- Supports the free end of a ball screw and takes the carriage's end stop.
- Datum (mm): screw axis; depth from the face toward the carriage.
- Floor seat: 36.5 below the axis, 50 wide. M5 threads are 41 across, at depths 4.5 and 13.5.
- Screw: 16 diameter up to depth 4, then a 26 x 8 bearing that must slide lengthwise.
- Stop ring: 28 outside, 19 bore, 8 long, held on the carriage face.
- A 15 wide rail, top 24 below the axis, reaches depth 1.5.
- A grease nozzle, 10 across behind its pointed tip, passes right through, 19.5 below the axis.
- Sensor bracket: flat seat 16 above the axis, M3 25 apart at depth 7.5.
- End plate at depth 27.5.
- Load: 2,260 N along the axis, away from the carriage.
- 300 a year.

The bearing seat must stand true to the foot, and 300 a year pays for no casting tool, so the block is milled from 6061-T6 plate.

A 32 wide tower stands on two feet, 49.95 across, which drop into the floor seat. An 18 wide arch passes the rail and nozzle and leaves two legs of 7 x 18. The stop load bends them to 2,260 × 29.5 / 756 = 88 MPa, which is safe.

The arch's roof lies 14 below the axis. That gives the nozzle 0.5 and leaves only 1 under the bearing seat, the block's thin spot. The bearing carries little there.

The 26 seat is bored 15 deep from the back, so the bearing has 1 free in front of it. A 19.5 boss, 3 long, stretches the ring and holds it without glue. Its 17 bore clears the screw.

The model, in build123d:

```python
"""Far block. Z runs from the face that looks at the carriage toward the far end. The bearing floats in its seat."""

import math
from build123d import *

AXIS_Z = 46
LEAD_IN = 0.5
CLEAR = {3: 3.4, 4: 4.5, 5: 5.5, 6: 6.6}  # clearance holes
TAP_DRILL = {3: 2.5, 4: 3.3, 5: 4.2, 6: 5}
POINT = math.tan(math.radians(31))  # a 118 degree drill's cone, height over radius
SEAT_Z = 9.5
SEAT_W = 50
FIT = 0.05
FLANGE_PCD = 38
NUT_PORT_ANGLE = 22.5  # the ball nut's turn about the screw; it only places the scallops, which this block does not have
FLANGE_HOLES = (0, 45, 180, 225, 135, 315)
FLANGE_SCREWS = [angle - NUT_PORT_ANGLE for angle in FLANGE_HOLES[:4]]  # as fitted: two on each side, above and below the axis
FAR_BEARING_D = 26
TOWER_W, FOOT_T, FOOT_SPAN = 32, 7, 41
ARCH_W, ARCH_R = 18, 6
FAR_ROOF = 14
FAR_T = 18
FAR_FOOT_PITCH = 9
FAR_WALL = 3
SCALLOP_R, SCALLOP_X = 6, 14.5  # cuts that let a driver pass; left out of this block
BLOCK_BOTTOM = SEAT_Z - AXIS_Z
BOSS_D, BOSS_BORE, BOSS_L = 19.5, 17, 3
BRACKET_SPAN = 25
BRACKET_TAP, BRACKET_DRILL = 5.3, 6.1
FAR_BRACKET_Z = 7.5
LOW = (Align.CENTER, Align.CENTER, Align.MIN)
HIGH = (Align.CENTER, Align.CENTER, Align.MAX)
RISING = (Align.CENTER, Align.MIN)


def on_flange(angle):
    return FLANGE_PCD / 2 * math.cos(math.radians(angle)), FLANGE_PCD / 2 * math.sin(math.radians(angle))


def blind_hole(d, depth, drill_d, drill_depth):
    """What a tap or reamer leaves of a drilled hole, from z = 0 downward."""
    with BuildPart() as hole:
        Cylinder(d / 2, depth, align=HIGH)
        Cylinder(drill_d / 2, drill_depth, align=HIGH)
        with Locations((0, 0, -drill_depth)):
            Cone(0, drill_d / 2, drill_d / 2 * POINT, align=HIGH)
    return hole.part


def tapped(d, depth, drill_depth):
    return blind_hole(d, depth, TAP_DRILL[d], drill_depth)


def rims(part, d, axis, *levels):
    """The circular edges of diameter d at those levels along an axis."""
    k = "XYZ".index(axis)
    return [e for e in part.edges().filter_by(GeomType.CIRCLE) if abs(2 * e.radius - d) < 1e-3 and any(abs(tuple(e.arc_center)[k] - v) < 1e-3 for v in levels)]


def scallops():
    """Cuts in line with the screws of the ball nut's flange, about the screw's axis. This block is made without them."""
    with BuildSketch() as cuts:
        with GridLocations(2 * (SCALLOP_X + SCALLOP_R), 2 * abs(on_flange(FLANGE_SCREWS[0])[1]), 2, 2):
            Circle(SCALLOP_R)
    return cuts.sketch


def block_outline(roof, scalloped=False):
    """The block's outline about the screw's axis, with Y up: a tower on two feet, arched over the rail."""
    with BuildSketch() as outline:
        with Locations((0, BLOCK_BOTTOM)):
            Rectangle(TOWER_W, TOWER_W / 2 - BLOCK_BOTTOM, align=RISING)
            Rectangle(SEAT_W - FIT, FOOT_T, align=RISING)
            RectangleRounded(ARCH_W, 2 * (-roof - BLOCK_BOTTOM), ARCH_R, mode=Mode.SUBTRACT)
        chamfer(outline.vertices().filter_by(lambda v: abs(v.X) > FOOT_SPAN / 2 and v.Y < BLOCK_BOTTOM + 1e-6), LEAD_IN)
        if scalloped:
            add(scallops(), mode=Mode.SUBTRACT)
    return outline.sketch


def upright(x, y, z):
    return Plane((x, y, z), z_dir=(0, 1, 0))


outline = block_outline(FAR_ROOF)
thick = FAR_T
foot_pitch = FAR_FOOT_PITCH
seat_d = FAR_BEARING_D
seat_depth = FAR_T - FAR_WALL
bracket_z = FAR_BRACKET_Z
seat_lead_in = LEAD_IN

with BuildPart() as body:
    extrude(outline, thick)
    Cylinder(BOSS_D / 2, BOSS_L, align=HIGH)
    chamfer(rims(body, BOSS_D, "Z", -BOSS_L), LEAD_IN)
    Hole(BOSS_BORE / 2)
    with Locations((0, 0, thick)):
        Cylinder(seat_d / 2, seat_depth, align=HIGH, mode=Mode.SUBTRACT)
    chamfer(rims(body, seat_d, "Z", thick), seat_lead_in)
    with Locations(upright(0, BLOCK_BOTTOM, thick / 2)), GridLocations(foot_pitch, FOOT_SPAN, 2, 2):
        Cylinder(CLEAR[5] / 2, FOOT_T, align=LOW, mode=Mode.SUBTRACT)
    with Locations(*[upright(s * BRACKET_SPAN / 2, TOWER_W / 2, bracket_z) for s in (-1, 1)]):
        add(tapped(3, BRACKET_TAP, BRACKET_DRILL), mode=Mode.SUBTRACT)

result = body.part
```
